We need a figure ring for a small mechanical counter, 0 to 9 around it. Each counter uses two identical ones, so 200,000 a year.

The ring turns on a fixed 11.1 mm arbor, stacked at 5.7 mm. Heights count from its underside. Pinions stand on an axle 10.5 mm from the arbor's axis: eight teeth, module 0.75, tip radius 3.75.

One pinion drives this ring; its teeth begin at 4.6 and run past the ring's top. A quarter turn of it must advance the ring by one figure.

The other pinion is driven by this ring. All eight of its teeth reach up to 0.65, and every second one goes on to 2.0. The ring must turn it a quarter turn once per revolution and lock it the rest of the time. Both pinions can float up by 0.3.

Tooth forces stay below 3 N. The figures are read from the side through a window, and the ring runs dry.

Centre distance and module fix the driven gear: 2 x 10.5 / 0.75 - 8 = 20 teeth. A quarter turn of the pinion is two teeth, a tenth of a turn, one figure. These teeth stand at the top, from 4.3 to 5.5.

At the bottom, up to 1.2, there are only two neighbouring teeth, which move the other pinion once a revolution. Above them the drum's plain 16 mm rim begins. The pinion's long teeth ride on it and can't turn, while the short ones pass beneath. Only between the two carry teeth is the rim cut away, up to 2.45, so that one long tooth can swing through even when the pinion floats up.

The bore is 11.3 mm, 0.1 of play a side. I mould the ring in POM, which slides dry and fills small teeth well. All teeth point along the mould's opening, so there are no slides. The figures are printed on the drum afterwards, between 2.45 and 4.3: lower down, the long teeth would rub them off and the cut would break one of them. That leaves each figure 1.85 mm along the axis and 5 mm around the rim.

The part in build123d (millimetres):

```python
"""Digit ring."""

from math import acos, cos, pi, radians, sin, tan
from build123d import *

MODULE = 0.75
RING_TEETH = 20
BACKLASH = 0.16
FIGURES, RING_ROOT = 10, MODULE * (RING_TEETH / 2 - 1.25)
RING_PITCH = 5.7
DRUM_R = 8
ARBOR_D = 11.1
CARRY_H = 1.2
DRUM_TOP = 4.3
CARRY_ANGLE = 180 + 180 / FIGURES  # middle of the gap between the carry teeth, drawn half a figure past the pinions' axle at 180 degrees
RUNNING = 0.1
UP = (Align.CENTER, Align.CENTER, Align.MIN)


def level(z):
    return Plane.XY.offset(z)


def disc(z, r):
    with BuildSketch(level(z)) as outline:
        Circle(r)
    return outline.sketch


def tooth(count, tip):
    """One involute tooth along +X, 20 degrees of pressure angle."""
    pitch_r = MODULE * count / 2
    base_r, root = pitch_r * cos(radians(20)), pitch_r - 1.25 * MODULE
    involute = lambda r: tan(acos(base_r / r)) - acos(base_r / r)
    half = lambda r: (pi * MODULE / 2 - BACKLASH / 2) / (2 * pitch_r) + involute(pitch_r) - involute(max(r, base_r))
    flank = [(r * cos(half(r)), r * sin(half(r))) for r in (root - 0.2, base_r, (base_r + tip) / 2, tip)]
    other = [(x, -y) for x, y in flank]
    with BuildSketch() as outline:
        with BuildLine():
            ThreePointArc(*flank[1:])
            ThreePointArc(*other[1:])
            Line(flank[3], other[3])
            Polyline(flank[1], flank[0], other[0], other[1])
        make_face()
    return outline.sketch


def carry_teeth():
    """Two neighbouring teeth, which turn the pinion once in each turn of the ring."""
    pitch = 360 / RING_TEETH
    with BuildSketch() as teeth:
        Circle(RING_ROOT)
        with PolarLocations(0, 2, CARRY_ANGLE - pitch / 2, 2 * pitch):
            add(tooth(RING_TEETH, DRUM_R - 0.02))
    return teeth.sketch


def carry_gap():
    """The gap between the carry teeth runs on into the drum's rim, and lets a wide tooth of the pinion through."""
    half = 9 * tan(pi / RING_TEETH)
    with BuildPart() as gap:
        with BuildSketch(level(CARRY_H)):
            with Locations(Rot(Z=CARRY_ANGLE)):
                Polygon((0, 0), (9, -half), (9, half), align=None)
            add(carry_teeth(), mode=Mode.SUBTRACT)
        extrude(amount=1.25)
    return gap.part


def carry_drum(height, taper=0):
    """Figure drum with the carry teeth under it; its rim locks the pinion between carries."""
    with BuildPart() as drum:
        extrude(carry_teeth(), amount=CARRY_H)
        extrude(disc(CARRY_H, DRUM_R), amount=height - CARRY_H, taper=taper)
        add(carry_gap(), mode=Mode.SUBTRACT)
    return drum.part


with BuildPart() as ring:
    add(carry_drum(DRUM_TOP))
    with Locations((0, 0, DRUM_TOP)):
        Cylinder(RING_ROOT, RING_PITCH - DRUM_TOP, align=UP)
    with BuildSketch(level(DRUM_TOP)):
        with PolarLocations(0, RING_TEETH, 180 / RING_TEETH):
            add(tooth(RING_TEETH, DRUM_R + 0.1))
    extrude(amount=RING_PITCH - DRUM_TOP - 0.2)
    Cylinder(ARBOR_D / 2 + RUNNING, RING_PITCH, align=UP, mode=Mode.SUBTRACT)

result = ring.part
```
